This bar ties the two front legs of a spray drone together and carries its radar.

- The legs are 30 mm tubes. Their axes are 445 mm apart at the bar's height. Going up, they lean 4.6° toward each other, seen from the front, and 28.5° to the rear.
- A split clamp on each leg will grip the bar's end over about 55 mm. The clamps, and the sleeve that holds the radar, will be shaped to the section you choose.
- Two 4.2 mm tapping screws fix the sleeve from the front, 40 mm either side of the middle.
- The radar weighs 0.62 kg and hangs about 70 mm behind the bar and 145 mm below it. It must not turn about the bar.
- A skid that catches sideways in a hard landing pushes about 340 N along the bar.
- Mud, spray and daily hosing. 2,000 a year.

The radar decides the section. On a round tube only friction and the two small screws would stop it from swinging; on a rectangle the sleeve can't turn. I take 40 x 25 mm box with a 1.5 mm wall, the tall side along the legs, so the clamps hold it square too.

Strength isn't the issue. The section has about 186 mm², so 340 N gives 2 MPa. The wall is there for the two tapping screws, which get about one turn in it. That is enough, because they only stop the sleeve from sliding.

The length is 410 mm, which leaves each end 17.5 mm from its leg's axis. The bar's tall side follows the raked legs, and along it they lean inward by 4.0°. That moves the leg's surface about 1.4 mm over half the bar's height, so a square cut still clears the tube and needs no notch. It is stock 6061-T6 box, sawn, with two 3.3 mm holes through the front wall only, then powder coated.

The model, in CadQuery:

```python
"""Front brace. x runs along it from its middle, y up the legs; its front faces +z."""

from math import cos, radians, sin
import cadquery as cq

FRONT = -1
REAR = 1
SKID_X = 243
SKID_SPLAY = 4.6
LEG_LEAN = {FRONT: 28.5, REAR: 23}
SKID_CORNERS = [(-526, 133), (-465, 0), (-324, 0), (-221, 101), (308, 101), (411, 0), (608, 0)]
TEE_AT = {FRONT: 138, REAR: 270}
BRACE_H = 40
BRACE_W = 25
BRACE_WALL = 1.5
BRACE_GAP = {FRONT: 17.5, REAR: 16.5}  # from the leg's axis


def brace_length(end):
    foot = SKID_CORNERS[0 if end == FRONT else -1][1]
    up = foot + TEE_AT[end] * cos(radians(LEG_LEAN[end]))
    return round(2 * (SKID_X - up * sin(radians(SKID_SPLAY)) - BRACE_GAP[end]))


SLEEVE_SCREWS = [(x, 0) for x in (-40, 40)]

length = brace_length(FRONT)
bore = cq.Workplane("XY").box(length, BRACE_H - 2 * BRACE_WALL, BRACE_W - 2 * BRACE_WALL)

result = (
    cq.Workplane("XY")
    .box(length, BRACE_H, BRACE_W)
    .edges("|X")
    .fillet(BRACE_WALL)
    .cut(bore)
    .faces(">Z")
    .workplane(origin=(0, 0, 0))
    .pushPoints(SLEEVE_SCREWS)
    .hole(3.3, 4)
)
```
